The deck closes the top of a slurry separator's welded stand, in a wet hall. With the drum's axis as datum, the frame of 100 mm steel tube measures 1,400 × 1,120 mm, is centred at (45, 0) and has 8 mm corners; two bearers at x = ±240 mm carry a drum 920 mm across, of up to 2,000 kg, on a thick flat base. Four M20 bolts come up into the drum at radius 500 mm on the diagonals, a 270 mm vessel passes down the axis, a drain nipple 35 mm across corners sits at (0, 350), grommets for 40 mm holes take cables at (590, -245) and (485, 170), and a 16 kg pump needs M8 threads at x = 460 and 620, y = 295 and 385; we build 60 a year.

The drum's stiff base bridges both bearers, so the deck is squeezed between them and hardly bends. It has to tie the frame, carry the pump and give threads.

I choose 8 mm S235 plate, which welds to the rails and gives the M8 screws one diameter of thread. The outline follows the frame, corners included. It is laser cut, then welded and painted; the M8 holes are drilled and tapped after welding, so that heat can't shift them.

The centre hole is 304 mm, 17 mm clear all round the vessel. The drum's bolts get 22 mm holes. Drain and cables share one size, 40 mm, which leaves the nipple's corners about 2.5 mm. A fourth 40 mm hole at (-455, -263) stays open.

The part in OpenSCAD (millimetres):

```openscad
// Deck.

$fn = 96;

LENGTH = 1400;
WIDTH = 1120;
LEFT_X = -655;
MID_X = LEFT_X + LENGTH / 2;
TUBE_R = 8;
DECK_T = 8;
OPEN_HOLE = [-455, -263];
CONDUIT_HOLE = [590, -245];
PUMP_HOLE = [485, 170];
DRAIN_HOLE = [0, 350];
DECK_HOLE_D = 40;
BORE_TUBE_R = 152;
EAR_R = 500;
PUMP = [540, 500];
PUMP_BASE = [190, 120, 8];
PUMP_BASE_Y = -160;

function grid(dx, dy) = [for (x = [-1, 1], y = [-1, 1]) [x * dx / 2, y * dy / 2]];

PUMP_HOLES = [for (p = grid(PUMP_BASE[0] - 30, PUMP_BASE[1] - 30)) p + [0, PUMP_BASE_Y]];
PUMP_SCREWS = [for (p = PUMP_HOLES) PUMP + p];

module holes(points, d) {
    for (p = points)
        translate(p)
            circle(d = d);
}

linear_extrude(DECK_T)
    difference() {
        translate([MID_X, 0])
            offset(r = TUBE_R)
                offset(delta = -TUBE_R)
                    square([LENGTH, WIDTH], center = true);

        circle(r = BORE_TUBE_R, $fn = 360);
        holes([OPEN_HOLE, CONDUIT_HOLE, PUMP_HOLE, DRAIN_HOLE], DECK_HOLE_D);
        holes([for (a = [45 : 90 : 315]) EAR_R * [cos(a), sin(a)]], 22);
        holes(PUMP_SCREWS, 8);  // M8
    }
```
